- Carries a gripper's turning jaw and lets a second shaft run through its middle. Datum: the jaw-side end, z toward the drive.
- Jaw: a 26 mm recess, 2 mm deep, whose floor is at z = 0; three M2.5 screws on a 21 mm circle come from the jaw side, with a 2.5 mm dowel on the same circle, midway between two of them.
- Two flanged bearings, 15 x 24 x 5 mm: inner rings at z = 2.9 to 7.9 and 8.9 to 13.9. The first one's outer flange also faces the jaw at z = 2.9.
- A spring washer fills z = 13.9 to 14.9 and preloads them with 25 N. Next comes a 3 mm thick gear with a 14 mm bore and flats 12.4 mm apart.
- Inner shaft: two flanged bearings, 6 x 10 x 3 mm, one at each end, flange 0.6 mm outside. Another wheel turns from z = 21.6.
- Torque 0.26 N m; 500 a year.

Two nested bearing sets leave a thin tube: 10.01 mm inside and 14.99 mm outside, a wall of 2.5 mm. Stainless 303 suits it, since it is turned, tapped and left unplated. Bearing seat, thread and bore are turned in one chucking; the seat is ground last, on an arbor in the bore, so both shafts share an axis. No bearing is pressed.

A 26 mm flange centres the jaw in its recess and takes its screws and dowel. From it a shoulder 17 mm across rises 0.4 mm, so it touches the first bearing's inner ring and clears the outer flange.

The gear sits on two flats and is clamped against a step at z = 14.9 by a thin M14 x 1 nut. This carries the torque without a key, for which the 1.2 mm wall behind the flats has no room. Undercuts at the ground and clamped shoulders let rings and gear seat fully. At 20.8 mm long it leaves 0.2 mm between the small bearing and the next wheel.

CAD program (OpenSCAD, mm):

```openscad
// Spindle.

$fn = 96;
eps = 0.01;

LEAD_IN = 0.3;
PLATE_T = 6.5;
DOWEL_D = 2.5;
GEAR_FACE = 3;
CASE_L = 26.5;
BULKHEAD_DEPTH = 16.2;
CASE_Z = -PLATE_T - CASE_L;
BIG_BEARING = [15, 24, 5, 26, 1.1];  // the big pair bears 150 N at the finger tips
SMALL_BEARING = [6, 10, 3, 11.2, 0.6];
FLANGE_D = 26;
FLANGE_T = 2.5;
FLANGE_SUNK = 2;
FLANGE_PCD = 21;
SHOULDER_D = 17;
SHOULDER_H = 0.4;
NOSE_D = 14;
NOSE_AF = 12.4;
NOSE_EDGE = 0.4;
LOCKNUT_T = 2.5;
UNDERCUT_W = 0.5;  // at ground and clamped shoulders
UNDERCUT_DEPTH = 0.15;
WAVE_H = 1;
SLIP = 0.02;  // comes off a shaft that a wheel is pushed on
PIN_PRESS = 0.02;  // holes are this much under a dowel
RING_FIT = 0.01;  // no bearing ring is pressed: bores are this much over (H7), ground seats this much under (g5)
SPINDLE_D = BIG_BEARING[0];
SPINDLE_BORE = SMALL_BEARING[1] + RING_FIT;
FLANGE_HOLES = [0, 120, 240];
FLANGE_DOWEL = 60;
SEAM = 0.5;
JAW_Z = CASE_Z - SEAM;
SPINDLE_Z = JAW_Z - FLANGE_SUNK;
REAR_BEARING_Z = -PLATE_T - BULKHEAD_DEPTH;
WAVE_Z = REAR_BEARING_Z + BIG_BEARING[4];
TURN_WHEEL_Z = WAVE_Z + WAVE_H;
LOCKNUT_Z = TURN_WHEEL_Z + GEAR_FACE;
SPINDLE_TOP = LOCKNUT_Z + LOCKNUT_T + NOSE_EDGE;

SPINDLE_L = SPINDLE_TOP - SPINDLE_Z;
// the bearing seat's ends; the turn wheel is clamped on the step
SPINDLE_FOOT = FLANGE_T + SHOULDER_H;
SPINDLE_STEP = TURN_WHEEL_Z - SPINDLE_Z;


// A turned piece, from (diameter, z) corners.
module turned(points) {
    rotate_extrude()
        polygon([for (p = points) [p[0] / 2, p[1]]]);
}

// A hole through the flange, at an angle on its pitch circle.
module flange_hole(d, angle) {
    rotate([0, 0, angle])
        translate([FLANGE_PCD / 2, 0, -eps])
            cylinder(d = d, h = FLANGE_T + 2 * eps);
}

module spindle_blank() {
    nose = NOSE_D - SLIP;
    seat_d = SPINDLE_D - RING_FIT;
    rim = FLANGE_D - SLIP;
    nose_undercut = NOSE_D - 2 * UNDERCUT_DEPTH;
    seat_undercut = SPINDLE_D - 2 * UNDERCUT_DEPTH;
    mouth = SPINDLE_BORE + 2 * LEAD_IN;

    turned([
        // from the nose to the flange's face
        [nose - 2 * NOSE_EDGE, SPINDLE_L],
        [nose, SPINDLE_L - NOSE_EDGE],
        [nose, SPINDLE_STEP + UNDERCUT_W],
        [nose_undercut, SPINDLE_STEP + UNDERCUT_W],
        [nose_undercut, SPINDLE_STEP],
        [SPINDLE_D - LEAD_IN, SPINDLE_STEP],
        [seat_d, SPINDLE_STEP - LEAD_IN],
        [seat_d, SPINDLE_FOOT + UNDERCUT_W],
        [seat_undercut, SPINDLE_FOOT + UNDERCUT_W],
        [seat_undercut, SPINDLE_FOOT],
        [SHOULDER_D, SPINDLE_FOOT],
        [SHOULDER_D, FLANGE_T],
        [rim, FLANGE_T],
        [rim, LEAD_IN],
        [rim - 2 * LEAD_IN, 0],
        // the bore, with a lead-in at each end
        [mouth, 0],
        [SPINDLE_BORE, LEAD_IN],
        [SPINDLE_BORE, SPINDLE_L - LEAD_IN],
        [mouth, SPINDLE_L]
    ]);
}

module spindle() {
    difference() {
        spindle_blank();

        // flats on the nose
        for (side = [0, 180])
            rotate([0, 0, side])
                translate([-NOSE_D, (NOSE_AF - SLIP) / 2, SPINDLE_STEP])
                    cube([2 * NOSE_D, NOSE_D, SPINDLE_L - SPINDLE_STEP + eps]);

        for (a = FLANGE_HOLES)
            flange_hole(2.5, a);
        flange_hole(DOWEL_D - PIN_PRESS, FLANGE_DOWEL);
    }
}

spindle();
```
